This part holds a wheel motor's axle up against its sliding block, so that the axle can neither turn nor drop.

Take the block's underside as zero. The block is 36 mm wide along the axle. The axle is 16 mm in diameter with flats 13 mm apart, above and below. Its centre lies 1.35 mm under zero, its lower flat 7.85 mm under. The block has two M6 threads, 16 mm either side of the axle's centre line. Each screw may be tightened to 5 kN.

The motor's peak torque is 12 N m in both directions, and the wheel bears 195 N, 47 mm outboard of the block's middle. The part moves up and down through a floor opening 52 mm long across the axle. Dry, indoors. We need 300 a year.

The axle must stay tight while the torque reverses, so all the screw force has to go through the flats. I stop the cap 0.5 mm short of the block. Its slot is 7.35 mm deep and 16.1 mm wide, so it bears on the lower flat and never on the block.

With 10 kN on a flat 9.3 mm wide, the axle would need at least 10,000 x 0.0047 = 47 N m to rock. The motor gives 12.

The cap is 46 x 36 x 15 mm, which leaves 3 mm at each end of the floor opening. Under the slot 7.65 mm remains. Bending there is 5,000 x 13.7 = 68,000 N mm on 351 mm³, or 195 MPa. Aluminium 6061-T6 yields at about 276 MPa, so 5 kN per screw is the limit to keep to.

It is milled in two clampings: a plain block, one straight slot and two 6.6 mm holes.

The part in build123d (millimetres):

```python
"""Axle cap. Its top is z = 0, 0.5 mm under the block's underside; the axle runs along y."""

from build123d import *

DOWN = (Align.CENTER, Align.CENTER, Align.MAX)
SIDES = (-1, 1)  # either side of the axle
CLEAR = {3: 3.4, 4: 4.5, 5: 5.5, 6: 6.6}  # clearance holes
DECK = 6.35
WHEEL_D = 170
AXLE_D = 16
AXLE_FLAT = 13
TRAVEL = 10
AXLE_Z = WHEEL_D / 2
FLOOR_Z = 70
FLOOR_TOP = FLOOR_Z + DECK
CARRIER_W = 36
CAP_L = 46
CAP_H = 15
CAP_GAP = 0.5
CAP_SCREW = 16
CAP_R = 4
CARRIER_Z = FLOOR_TOP + TRAVEL


def bores(d, points, plane=Plane.XY, reach=40):
    """Cutters for through holes at points of a plane."""
    return [plane * Solid.make_cylinder(d / 2, 2 * reach, Plane((*p, -reach))) for p in points]


AXLE_SLOT = AXLE_D + 0.1
CAP_SLOT = CARRIER_Z - CAP_GAP - AXLE_Z + AXLE_FLAT / 2

with BuildPart() as cap:
    with BuildSketch():
        RectangleRounded(CAP_L, CARRIER_W, CAP_R)
    extrude(amount=-CAP_H)
    Box(AXLE_SLOT, CARRIER_W, CAP_SLOT, align=DOWN, mode=Mode.SUBTRACT)
    add(bores(CLEAR[6], [(s * CAP_SCREW, 0) for s in SIDES]), mode=Mode.SUBTRACT)

result = cap.part
```
